- Purpose: stop a wrist reducer's case from turning in, or leaving, its seat in a robot's forearm.
- Datum: reducer axis; x toward the elbow.
- The case is 70 across and sits flush with the casting. Its back has eight M3 threads on a 64 circle, the first on x.
- Casting: four M4 threads at x = 31 and 55, 29 above and below the axis. The flat pad ends at x = 74.
- Two round bosses of 7 stand at x = −32, 22 above and below the axis. They grow, with fillets of 4.2, from a wall that rounds the pad's end 38.5 from the axis.
- A pulley, 28 across its flange, sits on the reducer's shaft; its 14.5 hub starts 1 above the pad. The part must pass over it.
- The belt's near edge runs 4.75 above the pad.
- Torque 43 N m at peak, in both directions.
- Under a closed cover, whose rim lies 4.8 above the pad and reaches in to 33.3 from the axis at the rounded end; 200 a year.

The case and the pad lie in one plane, so a flat plate can tie them together. The torque passes through four M4 screws that sit 31.4 mm from their own middle: 43/(4 × 0.0314) = 342 N each. The eight M3 screws carry 43/(8 × 0.032) = 168 N each. Steel of 3 mm takes that easily and still leaves 1.75 under the belt, whose two runs pass clear of the screw heads. Five of the M3 heads lie under the cover's rim, so these screws have button heads, 1.65 high: 4.8 − 3 − 1.65 leaves 0.15. Cap heads, 3 high, would hold the cover off by 1.2.

Laser cutting makes the outline, the 30 mm middle hole that passes over the pulley, and the M4 holes. The M3 holes are drilled.

The plate is 74 high, rounded about the reducer, and ends at x = 62, 7 beyond the last screws. The rounded end stays 1.1 inside the wall. Two bites of 10 mm leave 1.5 round each boss, and 0.7 at its fillets.

CAD program (build123d, mm):

```python
"""J5 plate."""

import math
from typing import NamedTuple
from build123d import *

PITCH = {3: 0.5, 4: 0.7, 5: 0.8, 6: 1, 8: 1.25, 10: 1.5, 12: 1.75}  # ISO coarse threads
CLEARANCE = {3: 3.4, 4: 4.5, 5: 5.5, 6: 6.6, 8: 9, 10: 11, 12: 13.5, 16: 18}  # ISO 273 medium
LEAD_IN = 0.5  # chamfer at the mouth of a seat


def polar(r, degrees):
    return r * math.cos(math.radians(degrees)), r * math.sin(math.radians(degrees))


def ring(diameter, count, start=0):
    return [polar(diameter / 2, start + 360 * k / count) for k in range(count)]


def corners(x, y):
    return [(x, y), (-x, y), (-x, -y), (x, -y)]


def around(centres, points):
    return [(x + u, y + v) for x, y in centres for u, v in points]


def facing(way, x=0, y=0, z=0):
    """The plane through a point that looks along a named axis."""
    normal, across = {"+Z": ((0, 0, 1), (1, 0, 0)), "-Z": ((0, 0, -1), (1, 0, 0)), "+Y": ((0, 1, 0), (1, 0, 0)),
                      "-Y": ((0, -1, 0), (1, 0, 0)), "+X": ((1, 0, 0), (0, 1, 0)), "-X": ((-1, 0, 0), (0, -1, 0))}[way]
    return Plane((x, y, z), x_dir=across, z_dir=normal)


class Holes(NamedTuple):
    """Like holes that go into a face. kind: drilled, through, reamed, tapped, tapped through, recess or seat (a fit, with a lead-in)."""
    face: Plane
    at: list
    d: float
    depth: float
    kind: str = "through"
    fine: float = 0  # pitch, where it isn't coarse
    run_out: float = 3  # of the tap drill past a blind thread, in pitches

    @property
    def pitch(self):
        return self.fine or PITCH[self.d]

    @property
    def drilled(self):
        """Depth of the tap drill."""
        return self.depth + (self.run_out * self.pitch if self.kind == "tapped" else 0)

    def places(self, lift=0):
        """Where the screws of these holes bear, so far above the face."""
        return [self.face.location * Pos(x, y, lift) for x, y in self.at]


def spun(outline, plane=Plane.XY):
    """A closed outline of (radius, height) revolved about the plane's normal."""
    return Solid.revolve(Face(Wire.make_polygon([plane.from_local_coords((r, 0, z)) for r, z in outline])), 360, Axis(plane.origin, plane.z_dir))


def sink(*groups):
    """Cuts holes into the part that is being built."""
    cuts = []
    for holes in groups:
        r, deep = holes.d / 2, holes.depth
        wall = [(r + LEAD_IN, 0), (r, -LEAD_IN), (r, -deep)] if holes.kind == "seat" else [(r, 0), (r, -deep)]
        if holes.kind == "tapped":
            wall += [(r - holes.pitch / 2, -deep), (r - holes.pitch / 2, -holes.drilled)]
        hole = spun([(0, 0), *wall, (0, wall[-1][1])])
        cuts += [hole.moved(place) for place in holes.places()]
    add(cuts, mode=Mode.SUBTRACT)


def shape(*points, rounded=0):
    """A flat polygon, with its corners rounded."""
    with BuildSketch() as flat:
        Polygon(*points, align=None)
        if rounded:
            fillet(flat.vertices(), rounded)
    return flat.sketch


def panel(x0, x1, y0, y1, rounded=0):
    return shape((x0, y0), (x1, y0), (x1, y1), (x0, y1), rounded=rounded)


class Flat(NamedTuple):
    """A flat strain wave unit; z = 0 is the back of its case."""
    outer: float
    long: float  # of the case at that diameter
    nose: float
    nose_top: float
    top: float  # output face
    output: float
    wave: tuple  # the wave generator: across, from, to
    case_ring: list
    output_ring: list
    screw: int  # of the output
    boss: float = 0  # length of the input bearings' boss


J5_UNIT = Flat(70, 19, 58, 26.5, 29, 50, (49, 5, 14), ring(64, 8), ring(30, 8, 22.5), 4)  # size 20, its case tapped from behind
FORK_NOSE = 43
FORK_HIGH = 50.5
FORK_HIGH_AT = 205
FORK_HALF = 54
DECK_Y = 45
CHEEK_Y = 37
COVER_END = 258
FORK_ARC = (FORK_HIGH_AT ** 2 + FORK_HIGH ** 2 - FORK_NOSE ** 2) / (2 * (FORK_HIGH - FORK_NOSE))  # radius of the top and bottom edges


def fork_edge(x, inset=0):
    return FORK_HIGH - FORK_ARC + math.sqrt((FORK_ARC - inset) ** 2 - (x - FORK_HIGH_AT) ** 2)


COVER_SCREWS = [(x, side * z) for side in (1, -1) for x, z in [polar(FORK_NOSE - 4, 145), *((x, fork_edge(x, 4)) for x in (66, 162, COVER_END - 7))]]
FORK_SIDES = (facing("-Y", y=-FORK_HALF), facing("+Y", y=FORK_HALF))  # near, far
DECKS = [side.offset(DECK_Y - FORK_HALF) for side in FORK_SIDES]
J5_PAD_Y, J5_PAD_END, J5_PLATE_THICK = 50, 74, 3  # the reducer lies in the far cheek, flush with a pad, and a plate ties the two together
J5_PAD = facing("+Y", y=J5_PAD_Y)
CHEEK_THREADS = [Holes(DECKS[0], ring(63, 8, 22.5), 3, DECK_Y - CHEEK_Y, "tapped through"), Holes(J5_PAD, around([(43, 0)], corners(12, 29)), 4, J5_PAD_Y - CHEEK_Y, "tapped through")]
PULLEY_FLANGE = 28


def plate(outline, thick, *drilled):
    with BuildPart() as part:
        extrude(outline, thick, dir=(0, 0, 1))
        sink(*drilled)
    return part.part


def pierce(points, d):
    with Locations(*points):
        Circle(d / 2, mode=Mode.SUBTRACT)


J5_PLATE_HOLES = Holes(facing("+Z", z=J5_PLATE_THICK), J5_UNIT.case_ring, CLEARANCE[3], J5_PLATE_THICK)


def j5_plate_outline():
    r = J5_UNIT.outer / 2 + 2
    with BuildSketch() as flat:
        add(panel(-r, J5_PAD_END - 12, -r, r))
        fillet(flat.vertices().group_by(Axis.X)[-1], 6)
        fillet(flat.vertices().group_by(Axis.X)[0], r - 1)
        pierce([at for at in COVER_SCREWS if at[0] < 0], 10)  # round the bosses of the cover's screws
        pierce([(0, 0)], PULLEY_FLANGE + 2)
        pierce(CHEEK_THREADS[1].at, CLEARANCE[4])
    return flat.sketch


result = plate(j5_plate_outline(), J5_PLATE_THICK, J5_PLATE_HOLES)
```
